- Stub axle for one main wheel of a light unmanned aircraft. It doesn't turn.
- Datum: the wheel's middle plane.
- The hub is 44 mm wide, with a 6001 bearing flush in each end: 12 mm bore, inner ring 17.1 mm outside. A 28 mm spacer lies between the two inner rings, and an 8 mm one follows on the outer side.
- The bracket on the leg begins 46 mm inboard and is 31 mm thick; its bore will suit the axle.
- An M10 lock nut 11.4 mm high goes on each end, the inner one on a washer 25 mm wide and 4 mm thick.
- A brake disc turns 34 to 36 mm inboard, with a 32 mm hole round the axle.
- A hard landing puts 1,120 N upward on the wheel's middle.
- The wheel comes off for tyre changes without disturbing the bracket.
- Mud and salt water.
- 24 a year.

Everything hangs from one side, so bending sets the diameters. At the inner bearing's face, 1,120 N × 22 mm on a 12 mm section gives about 145 MPa. At the bracket's face the lever is 46 mm, and a 15 mm shank keeps it near 156 MPa. Tempered 42CrMo4 bar carries both with ample reserve for rough ground; it is turned and plated with 8 µm of zinc-nickel, because blackening alone rusts in salt water. The seats for the bearings and the bracket are turned 0.016 mm under their finished diameters of 11.99 and 14.98 mm to leave room for the plating. The threads are cut to 6g, whose own allowance takes it.

Between wheel and bracket the axle swells to a 20 mm collar, which bears on the bracket and passes through the brake disc's hole. It narrows to 17 mm at the wheel, so that it touches only the bearing's inner ring.

Each end has its own M10 thread with a relief groove. The inner nut clamps the bracket and the outer one the wheel, so a tyre change leaves the bracket joint tight if the axle is held still. The shank ends 1 mm inside the bracket, so the inner washer always clamps the bracket and never the shank.

A plain round axle can turn with its lock nuts, and undoing the outer one can loosen the inner. So the collar has two flats 17 mm apart, from 37 to 45 mm inboard, to hold it by. The spanner must be no more than 4 mm thick, as the heads of the disc's screws leave only 6 mm beside the bracket.

The inner thread is 3 mm longer than the outer. Washer and nut reach 15.4 mm from the bracket's inner face, and at the outer thread's length full thread would end at 15 mm. It ends at 18 mm instead, so it passes right through the nut's locking ring.

CAD program (build123d, mm):

```python
"""Main axle."""

from build123d import *

HUB_HALF = 22
WHEEL_BEARING = (12, 28, 8, 17.1)
FORK_HALF = 30
BRACKET_FACE = 46
BRACKET_BOSS = 31
SPACER = FORK_HALF - HUB_HALF
AXLE_THREAD = 17
INNER_THREAD = AXLE_THREAD + 3  # passes through the washer too
AXLE_RELIEF = 3.85
AXLE_SHOULDER = 8.5
AXLE_COLLAR = 10
AXLE_SHANK = 15
PLATING = 0.008  # zinc-nickel; the seats are turned smaller by it
FLATS, FLATS_Z = 17, (-45, -37)  # across the collar, and their ends along it


def shape(points, radius=0):
    """A face with straight sides, counter-clockwise, and round corners if given."""
    area = sum(a[0] * b[1] - a[1] * b[0] for a, b in zip(points, [*points[1:], points[0]]))
    face = Face(Wire.make_polygon(points if area > 0 else points[::-1]))
    return face.fillet_2d(radius, face.vertices()) if radius else face


def axle_end(shoulder, way, length=AXLE_THREAD):
    """An M10 end with its relief, from the shoulder outward."""
    return [(AXLE_RELIEF, shoulder), (AXLE_RELIEF, shoulder + way * 3), (5, shoulder + way * 3), (5, shoulder + way * (length - 1)), (4, shoulder + way * length), (0, shoulder + way * length)]


AXLE_R, AXLE_INNER, AXLE_OUTER = (WHEEL_BEARING[0] - 0.01) / 2 - PLATING, -BRACKET_FACE - BRACKET_BOSS, HUB_HALF + SPACER
SHANK_R = (AXLE_SHANK - 0.02) / 2 - PLATING
AXLE_INBOARD = [(SHANK_R - 0.4, AXLE_INNER + 1), (SHANK_R, AXLE_INNER + 1.4), (SHANK_R, -BRACKET_FACE), (AXLE_COLLAR, -BRACKET_FACE)]
AXLE_OUTBOARD = [(AXLE_COLLAR, -HUB_HALF - 8), (AXLE_SHOULDER, -HUB_HALF - 2), (AXLE_SHOULDER, -HUB_HALF), (AXLE_R, -HUB_HALF), (AXLE_R, AXLE_OUTER - 3.4), (AXLE_R - 0.4, AXLE_OUTER - 3)]
MAIN_AXLE = [*axle_end(AXLE_INNER + 1, -1, INNER_THREAD)[::-1], *AXLE_INBOARD, *AXLE_OUTBOARD, *axle_end(AXLE_OUTER - 3, 1)]
profile = MAIN_AXLE

with BuildPart() as part:
    with BuildSketch(Plane.XZ):
        add(shape(profile))
    revolve(axis=Axis.Z)
    with Locations(*((0, way * FLATS, sum(FLATS_Z) / 2) for way in (-1, 1))):  # flats for a thin spanner
        Box(2 * AXLE_COLLAR + 2, FLATS, FLATS_Z[1] - FLATS_Z[0], mode=Mode.SUBTRACT)

result = part.part
```
